- Closes the outer end of a slide's end housing against dust and fingers. Two per slide, 2,000 a year.
- Datum: host's mounting plate z = 0, housing's centre plane y = 0.
- Housing end face: 80 wide, from z = 0.5 to 86, corner radius 3. The opening to close is 40 x 59, centred at z = 43.
- M3 threads for the cover at (y, z) = (±15, 79.5) and (±30, 26).
- M5 screws that hold the housing have 8.5 mm heads sunk below the face at (±33, 68) and (±20, 8). They should stay reachable with the cover on.
- One housing also has sunk tension screws at (±26, 43), which users shouldn't reach casually.
- The slide must not rest on the cover. No load beyond knocks; -20 to 50 °C.

A flat plate does the job, so it is laser cut from 2.5 mm DC01 sheet. The outline follows the housing's face, 80 x 85.5 with 3 mm corners, and so stays 0.5 mm above the mounting plate.

Four 9 mm windows let the 8.5 mm heads of the housing screws pass, so those screws can be tightened or drawn with the cover in place. The tension screws get no window; they can be turned only after the cover is off.

The 2.5 mm thickness takes the 1.7 mm countersinks for the M3 heads with metal left below, so nothing sticks out at the end of the slide. The countersinks are cut in a jig after the laser. The edges are tumbled and the plate is powder coated black, since bare mild steel would rust.

The part in build123d (millimetres):

```python
"""End cover, drawn lying flat: x is the brief's y, y is the brief's z (height above the mounting plate), and z points out from the housing's face."""

from build123d import *

WIDTH = 80
HOUSING_Z0, HOUSING_Z1 = 0.5, 86  # housings and end covers clear the mounting face, z = 0
HOUSING_H, HOUSING_MID = HOUSING_Z1 - HOUSING_Z0, (HOUSING_Z0 + HOUSING_Z1) / 2
CLEARANCE = {3: 3.4, 4: 4.5, 5: 5.5}
SINK_D = {3: 6.72, 4: 8.96}  # ISO 10642 heads
LEAD_IN = 0.5
TOP_BOLT, LOW_BOLT = (33, 68), (20, 8)
BOLTS = [(side * y, z) for y, z in (TOP_BOLT, LOW_BOLT) for side in (-1, 1)]
HOUSING_R = 3
COVER_T, COVER_WINDOW = 2.5, 9
COVER_SCREWS = [(side * y, z) for y, z in ((15, 79.5), (30, 26)) for side in (-1, 1)]
BELOW = (Align.CENTER, Align.CENTER, Align.MAX)


def pit(d, depth):
    Cylinder(d / 2, depth, align=BELOW, mode=Mode.SUBTRACT)


def led_in(d, size=LEAD_IN):
    Cone(d / 2, d / 2 + size, size, align=BELOW, mode=Mode.SUBTRACT)


def countersunk(d, depth):
    pit(CLEARANCE[d], depth)
    led_in(CLEARANCE[d], (SINK_D[d] - CLEARANCE[d]) / 2)


with BuildPart() as cover:
    with BuildSketch():
        with Locations((0, HOUSING_MID)):
            RectangleRounded(WIDTH, HOUSING_H, HOUSING_R)
        with Locations(BOLTS):
            Circle(COVER_WINDOW / 2, mode=Mode.SUBTRACT)
    extrude(amount=COVER_T)
    with Locations([(y, z, COVER_T) for y, z in COVER_SCREWS]):
        countersunk(3, COVER_T)

result = cover.part
```
